Rear wall of a small screw feeder. x runs right from the feeder's middle, z up from its base plate.
- Inner face 57 mm behind the centre plane; clamps begin at 63.5 mm.
- Base: M3 screws from below at x = ±75, entering 7.2 mm.
- Sheet covers, 1 mm thick, reach 58.8 mm from the centre plane and need their edges shielded. Their insides lie at x = ±96, and at z = 139 left of x = 24, z = 67 right of it.
- Tie bars with M3 ends at (-89, 131), (20.5, 116), (-90, 25) and (93, 31).
- Live circuit board, 4 mm off the inner face: M3 screws at x = 29 and 81, z = 12 and 56, entering 5.9 mm.
- Removable partition, 3 mm thick, at x = -22.6 from z = 73 up, reaching 58.3 mm.
- Lid tab, 25 mm wide at x = -27, reaches 66 mm; a finger must get under it.
- Constant light vibration.
- 300 a year.

A live board sits 4 mm from this wall and is screwed straight into it, so the wall should insulate and hold threads. Acetal does both. At 300 a year it is milled from sheet: first the outer face, then the inner one, with the bottom edge tapped in a jig.

The wall is 6 mm thick, which gives the board's screws their 5.9 mm and stays 0.5 mm inside the clamps. The stepped outline is 196 mm long, 141 mm high at the left and 69 mm at the right.

A rebate, 2 x 2 mm, runs round the inner edge except at the bottom. The covers rest on its ledge, their outer faces 1 mm below the rim, so their cut edges are out of reach.

The partition slides down a groove 3.2 mm wide and 1.5 mm deep. Outside, a recess 2 mm deep lies under the lid's tab and gives a fingertip 5 mm of hold. Where groove and recess overlap, 2.5 mm of wall remains, and 2 mm at the rim. The tie bars' screws are countersunk.

The model, in CadQuery:

```python
"""Rear wall of the screw feeder.

y = 0 is the middle of the wall's thickness, 60 mm behind the feeder's centre plane; the inner face is at y = -3.
"""

import cadquery as cq

SHELF_Z = 223
FEED_X, FEED_TOP, FEED_STEP = (-318, -122), 372, (-194, 300)
FEED_CORNERS, FEED_NOTCH = (10, 8, 4, 4), (-247, 27, 14)
FEED_BASE_T = 8
FEED_SIDE_T = 6
FEED_REBATE = 2
FEED_Z, FEED_MID = SHELF_Z + FEED_BASE_T, sum(FEED_X) / 2
FEED_TIES = [(-309, 362), (-199.5, 347), (-310, 256)]
APRON_BAR_Z = 262
FEED_TIE_D = 6
HOPPER_X = -241
PARTITION_Z = 304
PARTITION_GROOVE = (3.2, 1.5)
PARTITION_X = HOPPER_X - PARTITION_GROOVE[0] / 2
SUNK_HEAD = 6.72
PITCH = 0.5
CLEARANCE = 3.4
BOARD_HOLES = (52, 44)
BOARD_X, BOARD_Z = -165, 265
SCREW_D = 3
THREAD_DEPTH = 8
FEED_SIDE_SCREWS_DX = 150

FEED_HALF, FEED_H = (FEED_X[1] - FEED_X[0]) / 2, FEED_TOP - FEED_Z
STEP_X, STEP_H = FEED_STEP[0] - FEED_MID, FEED_STEP[1] - FEED_Z

(rear, brow, throat, nose), inner = FEED_CORNERS, FEED_SIDE_T / 2
groove, deep = PARTITION_GROOVE


def plate(less, y0, y1, throat=0):
    """The stepped outline, drawn in by less, between y0 and y1."""
    half, step, low, high = FEED_HALF - less, STEP_X - less, STEP_H - less, FEED_H - less
    body = (
        cq.Workplane("XZ", origin=(0, y1, 0))
        .polyline([(-half, 0), (half, 0), (half, low), (step, low), (step, high), (-half, high)])
        .close()
        .extrude(y1 - y0)
    )
    corners = [(half, low, nose - less), (step, high, brow - less), (-half, high, rear - less)]
    if throat:
        corners.append((step, low, throat))
    for x, z, radius in corners:
        body = body.edges(cq.selectors.NearestToPointSelector((x, (y0 + y1) / 2, z))).fillet(radius)
    return body


# corner relief
relief = (
    cq.Workplane("XZ", origin=(0, FEED_REBATE - inner, 0))
    .center(STEP_X + 0.4, STEP_H + 0.4)
    .circle(7 / 2)
    .extrude(FEED_REBATE)
)
panel = plate(FEED_REBATE, -inner, FEED_REBATE - inner).cut(relief)
panel = panel.union(plate(0, FEED_REBATE - inner, inner, throat))

# finger recess at the lid
recess = (
    cq.Workplane("XZ", origin=(FEED_NOTCH[0] - FEED_MID, inner, FEED_H))
    .rect(FEED_NOTCH[1], 2 * FEED_NOTCH[2])
    .extrude(2)
    .edges("|Y")
    .fillet(3)
)
panel = panel.cut(recess)

foot = cq.Workplane("XZ", origin=(PARTITION_X - FEED_MID, -inner, PARTITION_Z - FEED_Z))
panel = panel.cut(foot.rect(groove, FEED_H, centered=(True, False)).extrude(-deep))
panel = panel.cut(foot.center(0, groove / 2).slot2D(2 * groove, groove).extrude(-deep))  # gives the groove a flat end

# holes through the outer face, as (z, x)
outside = cq.Workplane("ZX", origin=(0, inner, 0))
ties = [*FEED_TIES, (FEED_X[1] - FEED_REBATE - FEED_TIE_D / 2, APRON_BAR_Z)]
panel = (
    panel.copyWorkplane(outside)
    .pushPoints([(z - FEED_Z, x - FEED_MID) for x, z in ties])
    .cskHole(CLEARANCE, SUNK_HEAD, 90)
)
panel = (
    panel.copyWorkplane(outside)
    .center(BOARD_Z - FEED_Z, BOARD_X - FEED_MID)
    .rarray(BOARD_HOLES[1], BOARD_HOLES[0], 2, 2)
    .hole(SCREW_D)
)

# tapped holes whose drill runs two pitches past the thread
for d, depth in ((SCREW_D, THREAD_DEPTH), (SCREW_D - PITCH, THREAD_DEPTH + 2 * PITCH)):
    panel = panel.cut(
        cq.Workplane("XY")
        .pushPoints([(-FEED_SIDE_SCREWS_DX / 2, 0), (FEED_SIDE_SCREWS_DX / 2, 0)])
        .circle(d / 2)
        .extrude(depth)
    )

result = panel
```
